The frame joins a prosthesis's upper arm to its forearm. Origin: the elbow's axis; y up the arm, x backward, z sideways.

On the upper-arm axis, x 9:
- friction lining 67.2 × 59.2 mm at y 53
- 12 mm bush, y 54 to 61
- washer of 13 mm bore, y 61 to 63.5, then disc springs of 10.2 mm bore
- M10 × 1 nut up to y 80.5, pulling 1,170 N
- 6 mm stop pin at radius 15, down to y 51, ±90° about +x
- 3.2 mm hook tube in a 6 mm rubber sleeve, passing at x −13.5, z 11

Below:
- 40 mm gas piston on x 11, y 13 to 47.5
- 9 mm lock piston on x −16, y 24 to 46
- 16 mm axle bushes, z ±19 to ±24
- 6 mm pawl pin at (4.3, −23.9), z ±22.5, loaded with 1.9 kN
- M3 screws: covers at (−7.5, −14) and (10, −14), rack guide at (17, −1.5) and (17, 6), gland at x −15, z −8.5

Gas comes from above through two M5 barbs, one on the upper-arm axis and one over the lock piston, 0.9 MPa at most. Below y 48, covers leave 49 mm across. Fifty a year.

Stud, flange, cylinder and fork in one piece leave no joint to leak or work loose, so I cut the frame from solid 7075-T6. Flange and stud are turned on the upper-arm axis and the cylinder on its own, 2 mm behind. Cheeks, barrel and lock rib are then milled. Hard anodising gives both piston bores a surface that seals can run on.

Gas reaches the cylinder through a 3.5 mm hole down the stud, so that tube sits on the turning axis and only twists. The barrel's thinnest wall is 1.4 mm: 0.9 × 20 / 1.4 = 13 MPa. Between the stop pin's groove and the cylinder's roof 3 mm remain.

The cheeks are 5 mm thick, relieved where the cylinder's tool passes. The pawl pin ends 1.5 mm short of their outer faces and has 0.6 mm chamfers, so where the relief leaves 3.8 mm it bears on only 1.7 mm. If one cheek took its whole load there, it would bear 1,900 / (6 × 1.7) = 186 MPa; 7075-T6 yields at about 500 MPa.

CAD program (CadQuery, mm):

```python
"""Elbow frame."""

import math
import cadquery as cq

TWIST = 90  # the frame turns so far each way between its stops
RUN = 0.04  # running clearance, off the shaft
SLIP = 0.03
STUD_D = 10
PIVOT_WEB = 6
PIVOT_BORE = 12
PIVOT_FLANGE = 1
WASHER_T = 2.5
STOP_R = 15
STOP_PIN = 6
STOP_GROOVE = 6.4
STOP_DEPTH = 3
TURN_X, TURN_FACE, FRICTION_Y = 9, 53.5, 53
FLANGE_D, FLANGE_Y = 67.5, 50
RING_Y = 54
SPIGOT_D, SPIGOT_Y, STUD_TOP = 63.6, 48.5, 82
LINER_SPIGOT = 58.8
TUBE_BUSH_D = 6
SLOT_R = 25
TUBE_ANGLE = 206
CYLINDER_D, CYLINDER_Y = 40, (13.5, 47.5)
CHEEK_IN, CHEEK_OUT, SHOULDER_HALF, BARREL_HALF, RIB_Z = 19, 24, 18.8, 12, {1: 6, -1: 12}
FRAME_FILLET = 5
MODULE = 1
TEETH = 22
PITCH_R = MODULE * TEETH / 2
CYLINDER_X = PITCH_R  # the piston pushes along the rack's pitch line
BUSH_SEAT = 16
GUIDE_SCREWS = [(17, -1.5), (17, 6)]
PAWL_PIVOT = (4.3, -23.9)
PAWL_PIN = 6
LOCK_X = -16
LOCK_Y = (24, 46)
LOCK_D = 9
GLAND_SCREW = (1, 8.5)
COVER_SCREWS = [(-7.5, -14), (10, -14)]
DRILL_POINT = 0.3  # height of a 118 degree point, in diameters
DOWN = (0, 0, -1)
FORWARD = (1, 0, 0)
NORTH = (0, 1, 0)
SOUTH = (0, -1, 0)
COUNTERSINK = 2.24  # head of ISO 10642, in diameters


class Bore:
    """A hole of kind drill, flat (flat bottom), bored (flat and finished), ream or tap. deep: drilled depth under a reamer or tap; sink: countersink."""

    def __init__(self, at, along, d, depth, kind="drill", deep=0, pitch=0, sink=0):
        self.at, self.along, self.d, self.depth = at, along, d, depth
        self.kind, self.deep, self.pitch, self.sink = kind, deep, pitch, sink

    @property
    def pilot(self):
        d = round(self.d + 0.001 - {"tap": self.pitch, "ream": 0.2, "bored": 0.2}.get(self.kind, 0), 1)
        return d if d <= 13 else math.floor(2 * d) / 2


def polar(radius, angle, centre=(0, 0)):
    return centre[0] + radius * math.cos(math.radians(angle)), centre[1] + radius * math.sin(math.radians(angle))


def outline(points):
    """A sketch through (x, y) corners; a third number rounds that corner."""
    sketch = cq.Sketch().polygon([p[:2] for p in [*points, points[0]]])
    for x, y, radius in (p for p in points if len(p) > 2):
        sketch = sketch.vertices(cq.selectors.NearestToPointSelector((x, y, 0))).fillet(radius).reset()
    return sketch


def slab(sketch, low, high):
    """Extrudes a sketch between two heights over the XY plane."""
    return cq.Workplane("XY").workplane(offset=low).placeSketch(sketch).extrude(high - low)


def turned(outside, plane):
    """Revolves (diameter, z) corners, rising in z, about the plane's normal."""
    inside = [(0, outside[0][1]), (0, outside[-1][1])]
    corners = dict.fromkeys((p[0] / 2, *p[1:]) for p in [*outside, *reversed(inside)])
    solid = cq.Workplane("XZ").placeSketch(outline(list(corners))).revolve(360, (0, 0, 0), (0, 1, 0))
    return cq.Workplane(obj=solid.val().moved(cq.Location(plane)))


def drill(body, *bores):
    for b in bores:
        mouth = [(b.sink, 0), (b.d, (b.sink - b.d) / 2)] if b.sink else [(b.d, 0)]
        pilot = [(b.pilot, b.depth), (b.pilot, b.deep)] if b.deep > b.depth else []
        point = [] if b.kind != "drill" and not b.deep else [(0, max(b.depth, b.deep) + DRILL_POINT * b.pilot)]
        body = body.cut(turned([*mouth, (b.d, b.depth), *pilot, *point], cq.Plane(b.at, FORWARD, b.along)))
    return body


TURN_PLANE = cq.Plane((TURN_X, 0, 0), FORWARD, NORTH)
CYLINDER_PLANE = cq.Plane((CYLINDER_X, 0, 0), FORWARD, NORTH)
STOP_SWEEP = TWIST - math.degrees((STOP_GROOVE - STOP_PIN) / 2 / STOP_R)
TUBE_AT = polar(SLOT_R, TUBE_ANGLE)
SHAFT_D, JOURNAL_END = PIVOT_BORE - RUN, PIVOT_WEB + PIVOT_FLANGE + WASHER_T - 0.2  # the journal runs through the bush and centres the washer
FRAME_FOOT = -29
FRAME_TOP = [(SPIGOT_D, SPIGOT_Y), (SPIGOT_D, FLANGE_Y), (FLANGE_D, FLANGE_Y), (FLANGE_D, FRICTION_Y - 0.3), (FLANGE_D - 0.6, FRICTION_Y),
             (LINER_SPIGOT, FRICTION_Y), (LINER_SPIGOT, TURN_FACE), (SHAFT_D, TURN_FACE, 0.5),
             (SHAFT_D, RING_Y + JOURNAL_END - 1), (STUD_D, RING_Y + JOURNAL_END), (STUD_D, STUD_TOP - 0.8), (STUD_D - 1.6, STUD_TOP)]
FRAME_CYLINDER = [(CYLINDER_D + 1, FRAME_FOOT), (CYLINDER_D + 1, CYLINDER_Y[0]), (CYLINDER_D, CYLINDER_Y[0] + 1.2), (CYLINDER_D, CYLINDER_Y[1])]


def under_flange(front, back, corners):
    """An outline that hangs from the flange with a fillet at each side."""
    reach = FRAME_FILLET + 1
    return outline([(back + reach, FLANGE_Y), (front - reach, FLANGE_Y), (front - reach, SPIGOT_Y), (front, SPIGOT_Y, FRAME_FILLET),
                    *corners, (back, SPIGOT_Y, FRAME_FILLET), (back + reach, SPIGOT_Y)])


BARREL_X, SHOULDER_X, RIB_X = (CYLINDER_X - CYLINDER_D / 2 - 1.4, CYLINDER_X + CYLINDER_D / 2 + 1.5), 29, LOCK_X - LOCK_D / 2 - 1.3
CHEEK = (-5, 22, [(-5, 17, 6), (-11.5, 8, 10), (-11.5, -17, 5), (2, FRAME_FOOT, 5), (7.5, FRAME_FOOT, 5), (21, -3, 8)])
SHOULDER, BARREL = ((BARREL_X[0], back, [(BARREL_X[0], CYLINDER_Y[0]), (back, CYLINDER_Y[0])]) for back in (SHOULDER_X, BARREL_X[1]))
RIB = (RIB_X, 0, [(RIB_X, LOCK_Y[0]), (0, LOCK_Y[0])])
THROUGH_CHEEKS = 2 * CHEEK_OUT + 1
FRAME_SEATS = [Bore((0, 0, CHEEK_OUT), DOWN, BUSH_SEAT, THROUGH_CHEEKS, "ream", THROUGH_CHEEKS + 1),
               Bore((*PAWL_PIVOT, CHEEK_OUT), DOWN, PAWL_PIN + SLIP, THROUGH_CHEEKS, "ream", THROUGH_CHEEKS + 1)]
FRAME_SIDES = {side: [*(Bore((x, y, side * CHEEK_OUT), (0, 0, -side), 3, 6, "tap", 8, 0.5) for x, y in COVER_SCREWS),
                      *(Bore((x, y, side * CHEEK_OUT), (0, 0, -side), 3.4, 6, sink=3 * COUNTERSINK) for x, y in GUIDE_SCREWS)] for side in (1, -1)}
FRAME_VENT = Bore((LOCK_X, LOCK_Y[0] + 8, RIB_Z[1]), DOWN, 2, 4)
FRAME_LOCK = [Bore((LOCK_X, LOCK_Y[0], 0), NORTH, LOCK_D, LOCK_Y[1] - LOCK_Y[0], "bored", sink=LOCK_D + 0.5),
              Bore((LOCK_X + GLAND_SCREW[0], LOCK_Y[0], -GLAND_SCREW[1]), NORTH, 3, 6, "tap", 8, 0.5)]
FRAME_PORTS = [Bore((LOCK_X, TURN_FACE, 0), SOUTH, 5, 4.5, "tap", 8, 0.8),
               Bore((TURN_X + TUBE_AT[0], TURN_FACE, -TUBE_AT[1]), SOUTH, TUBE_BUSH_D + 0.1, 10)]
FRAME_INLET = [Bore((TURN_X, STUD_TOP, 0), SOUTH, 5, 5, "tap", 7, 0.8), Bore((TURN_X, STUD_TOP, 0), SOUTH, 3.5, STUD_TOP - CYLINDER_Y[1] + 1)]

between_cheeks = (
    cq.Workplane(TURN_PLANE)
    .workplane(offset=FRAME_FOOT)
    .rect(2 * CYLINDER_D, 2 * CHEEK_IN)
    .extrude(CYLINDER_Y[0] - FRAME_FOOT)
)
envelope = (
    cq.Workplane(TURN_PLANE)
    .workplane(offset=FRAME_FOOT - 1)
    .circle(SPIGOT_D / 2)
    .extrude(FLANGE_Y - FRAME_FOOT + 1)
)

groove_in, groove_out = STOP_R - STOP_GROOVE / 2, STOP_R + STOP_GROOVE / 2
stop_groove = (
    cq.Workplane(TURN_PLANE)
    .workplane(offset=TURN_FACE - STOP_DEPTH)
    .moveTo(*polar(groove_out, -STOP_SWEEP))
    .threePointArc((groove_out, 0), polar(groove_out, STOP_SWEEP))
    .threePointArc(polar(STOP_GROOVE / 2, STOP_SWEEP + 90, polar(STOP_R, STOP_SWEEP)), polar(groove_in, STOP_SWEEP))
    .threePointArc((groove_in, 0), polar(groove_in, -STOP_SWEEP))
    .threePointArc(polar(STOP_GROOVE / 2, -STOP_SWEEP - 90, polar(STOP_R, -STOP_SWEEP)), polar(groove_out, -STOP_SWEEP))
    .close()
    .extrude(STOP_DEPTH)
)

frame = (
    slab(under_flange(*CHEEK), -CHEEK_OUT, CHEEK_OUT)
    .union(slab(under_flange(*SHOULDER), -SHOULDER_HALF, SHOULDER_HALF))
    .union(slab(under_flange(*BARREL), -BARREL_HALF, BARREL_HALF))
    .union(slab(under_flange(*RIB), -RIB_Z[-1], RIB_Z[1]))
    .cut(between_cheeks)
    .intersect(envelope)
    .union(turned(FRAME_TOP, TURN_PLANE))
    .cut(turned(FRAME_CYLINDER, CYLINDER_PLANE))
    .cut(stop_groove)
)
frame = drill(frame, *FRAME_SEATS, *FRAME_SIDES[1], *FRAME_SIDES[-1], FRAME_VENT, *FRAME_LOCK, *FRAME_PORTS, *FRAME_INLET)

result = frame
```
